Each of a drone's eight 940 nm diodes for sensing obstacles, 240,000 a year, looks out through a window that holds it and hides it from view. The window enters from outside into a round-ended hole, 4.45 x 3.65 mm at its ledge, which lies 3.2 mm below the body's skin, measured at the hole's middle, as the skin slopes or curves there; behind the ledge a slot 4.4 x 2.1 mm passes the leads. The diode is 1.9 mm in diameter and 2.6 mm long with a domed tip, and goes in from behind.

The window has to pass 940 nm and look dark, so it is moulded in PC with a dye that is clear to infrared. A polished cavity forms the face.

The body is 4.4 x 3.6 mm at the back and 3.2 mm long, so it rests on the ledge and its flat face is level with the skin near the middle. Toward the edges the skin falls away or rises, and the window stands out by up to about 1.6 mm in some places and lies up to about 1 mm deep in others. It tapers by 0.6° toward the face, both to leave the mould and to open a thin wedge for glue. The front edge has a 0.6 mm radius.

A 2.0 mm pocket, 2.1 mm deep, centres the diode with 0.05 mm a side and leaves 1.1 mm of plastic in front of it. The gate sits on the back, over the lead slot, where its stub touches nothing and lies outside the beam.

CAD program (CadQuery, mm):

```python
"""Infrared window."""

import math
import cadquery as cq

PLAY = 0.05  # a side, in located and glued seats
EYE_W = 4.4
EYE_H = 3.6
EYE_L = 3.2
DIODE_D = 1.9
DIODE_IN = 2.1


def lean(height, draft):
    return abs(height) * math.tan(math.radians(draft))


def make_infrared_window():
    less = 2 * lean(EYE_L, 0.6)
    window = (
        cq.Workplane("XY", origin=(0, 0, -EYE_L))
        .slot2D(EYE_W, EYE_H)
        .workplane(offset=EYE_L)
        .slot2D(EYE_W - less, EYE_H - less)
        .loft(ruled=True)
        .faces(">Z")
        .edges()
        .fillet(0.6)
    )
    diode = (
        cq.Workplane("XY", origin=(0, 0, -EYE_L))
        .circle(DIODE_D / 2 + PLAY)
        .extrude(DIODE_IN)
    )
    return window.cut(diode)


result = make_infrared_window()
```
